- Middle support of a fixed roller axle, in a small welded stand on a pallet changer.
- Datum: the axle's centre. The axle is 20 in diameter, and is pushed in from one side through all the stand's supports.
- Base plate: its top lies 107.5 below the datum.
- Outer supports: their inner faces are 99 apart, and this part stands midway. Loose sleeves of 42 outside diameter fill the axle on both sides of it and are cut to suit.
- In front, a moving wall passes 48 from the axle. Nothing may come nearer to it than 10.
- Load: 1 kN upward on the stand at most; the axle doesn't turn.
- One in each machine, 40 a year. Plated.

The load is small, so what matters is a steady hold on the axle and a front that stays clear of the wall. The block is laser-cut from 25 mm S235 and welded to the base.

Its head is a disc of radius 34 about the axle. That leaves 14 mm to the passing wall, 24 mm of steel around the hole, and a shoulder wider than the 42 mm sleeves that bear on it. Below the head, a leg 50 wide runs down to the base.

The 25 mm thickness gives the leg a broad foot, 50 x 25, which resists tipping along the axle. It leaves 37 mm on each side for a sleeve. Pressure on the axle is only 1000 / (20 x 25) = 2 MPa.

The hole is 20.25 mm and is drilled after welding, in line with the outer supports, so that the axle slides through all of them.

The model, in FreeCAD:

```python
"""Stand block, drawn lying down: the axle runs along Z through the origin, which lies on one face, and +Y is up."""

import math

import FreeCAD as App
import Part
from FreeCAD import Vector

HIGH_30 = dict(h=45)
DEEP_SEAT = 3
FOOT_T = 10
BASE = 80
BASE_TOP = FOOT_T + BASE
PLATEN_SEAT_T = 16
PLATEN_SEAT_TOP = BASE_TOP + PLATEN_SEAT_T - DEEP_SEAT
SLED_Z, SLED_T = PLATEN_SEAT_TOP + HIGH_30["h"] - DEEP_SEAT, 12
PLATEN_T = 4
PLATEN_Z = SLED_Z + SLED_T
PLATEN_TOP = PLATEN_Z + PLATEN_T
ROLLER_D = 85
ROLLER_GAP = 2
AXLE_D = 20
AXLE_Z = PLATEN_TOP + ROLLER_GAP + ROLLER_D / 2
AXLE_PLAY = 0.25
STAND_BLOCK_T = 25
STAND_R = 34
STAND_W = 50
STAND_BASE_T = 8


def holes(shape, places, d, top, depth=None):
    """Holes from the face at height top; right through the piece if no depth is given."""
    if depth is None:
        depth = top - shape.BoundBox.ZMin
    return shape.cut([Part.makeCylinder(d / 2, depth, Vector(x, y, top - depth)) for x, y in places])


ORIGIN = [(0, 0)]
STAND_H = AXLE_Z - BASE_TOP - STAND_BASE_T
thickness = STAND_BLOCK_T

# The round head runs into the sides of the leg at this height
side_x = STAND_W / 2
side_y = -math.sqrt(STAND_R**2 - side_x**2)

right = Vector(side_x, side_y, 0)
left = Vector(-side_x, side_y, 0)
head = Part.Arc(right, Vector(0, STAND_R, 0), left).toShape()
leg = Part.makePolygon([left, Vector(-side_x, -STAND_H, 0), Vector(side_x, -STAND_H, 0), right])
profile = Part.Face(Part.Wire([head] + leg.Edges))

part = profile.extrude(Vector(0, 0, thickness))
part = holes(part, ORIGIN, AXLE_D + AXLE_PLAY, thickness)

result = part
Part.show(result)
```
